Two people lift a 20 kg machine by a handle on each side wall. Design that handle. Origin: the wall's outer face, midway between its two screw holes.

1. The wall is 1.5 mm steel with two 4.5 mm holes, 88 mm apart on a level line. M4 screws come from inside and reach 6.5 mm beyond the outer face.
2. Lifting load: 150 N upward, anywhere along the grip.
3. A fan's screw heads start 11 mm below the holes' line and its vents 15 mm below; the lid's top is 16 mm above the line. Keep clear of them.
4. It may stand out 50 mm at most.
5. No sharp edges for the hand.
6. 600 a year.

A lift of 150 N on a thin wall favours a handle that stays close to it, but whole fingers must fit behind the grip. I mill a bow from 16 mm thick 6061-T6 and leave it bare. It stands out 36 mm, and its grip is 6 mm thick.

With the load in mid-grip, the bending moment is 150 × 88 / 4 = 3,300 N·mm. On a section 6 wide and 16 high (256 mm³) that is 13 MPa, far below the alloy's yield. At one end of the grip, nearly the whole load, 33 mm out from the wall, tips one leg about its upper edge, 7.6 mm above the screw. The screw then pulls with 150 × 33 / 7.6 = 651 N, which is little for M4.

The legs have M4 threads 8 mm deep, so the screws never bottom. Radii of 11 mm outside and 5 mm inside, with 0.4 mm chamfers, ease the grip. The gap behind it is 30 mm, about what whole fingers need. A handle that stands out only 20 mm leaves 14 mm, which is 16 mm short and suits bare fingertips only: no safe hold for half of a 20 kg machine. The plate is 16 mm thick so that taller feet spread the longer lever's load on the thin wall; with 10 mm plate the screw would pull with 150 × 33 / 4.6 = 1,076 N. The handle stays 3 mm clear of the fan's screw heads.

The part in OpenSCAD (millimetres):

```openscad
// Handle.

$fn = 96;

PITCH = 0.7;  // of the M4 thread
POINT = 0.3;  // the height of a drill's point, as a part of its diameter
HANDLE_CENTRES = 88;
HANDLE_REACH = 36;  // leaves 30 behind the grip, for whole fingers
HANDLE_T = 16;  // also the height of the feet on the thin wall
HANDLE_LEG = 8;
HANDLE_BAR = 6;
HANDLE_EDGE = 0.4;
HANDLE_OUTER_R = 11;
HANDLE_INNER_R = 5;
HANDLE_THREAD = 4;
HANDLE_TAP = 8;
SIDES = [-1, 1];
eps = 0.01;

// A blind tapped hole along z: the thread, and three pitches of core hole under it.
module tap(d, depth) {
    core = d - PITCH;
    core_depth = depth + 3 * PITCH;
    rotate_extrude()
        polygon([
            [0, -eps],
            [d / 2, -eps],
            [d / 2, depth],
            [core / 2, depth],
            [core / 2, core_depth],
            [0, core_depth + POINT * core]
        ]);
}

// A rectangle from y = low to y = high, with its two upper corners rounded.
module arch(width, low, high, r) {
    intersection() {
        translate([-width / 2, low])
            square([width, high - low]);
        hull() {
            translate([-width / 2, low])
                square([width, high - r - low]);
            for (s = SIDES)
                translate([s * (width / 2 - r), high - r])
                    circle(r);
        }
    }
}

module bow_outside() {
    arch(HANDLE_CENTRES + HANDLE_LEG, 0, HANDLE_REACH, HANDLE_OUTER_R);
}

module bow_opening() {
    arch(HANDLE_CENTRES - HANDLE_LEG, -1, HANDLE_REACH - HANDLE_BAR, HANDLE_INNER_R);
}

// The full block, chamfered around both faces.
module handle_block() {
    hull() {
        linear_extrude(HANDLE_T - 2 * HANDLE_EDGE, center = true)
            bow_outside();
        linear_extrude(HANDLE_T, center = true)
            offset(delta = -HANDLE_EDGE)
                bow_outside();
    }
}

// The grip opening, flared at both faces.
module handle_opening() {
    linear_extrude(HANDLE_T + 2 * eps, center = true)
        bow_opening();
    for (m = [0, 1])
        mirror([0, 0, m])
            hull() {
                translate([0, 0, HANDLE_T / 2 - HANDLE_EDGE])
                    linear_extrude(eps)
                        bow_opening();
                translate([0, 0, HANDLE_T / 2])
                    linear_extrude(eps)
                        offset(delta = HANDLE_EDGE)
                            bow_opening();
            }
}

difference() {
    handle_block();
    handle_opening();
    for (s = SIDES)
        translate([s * HANDLE_CENTRES / 2, 0, 0])
            rotate([-90, 0, 0])
                tap(HANDLE_THREAD, HANDLE_TAP);
}
```
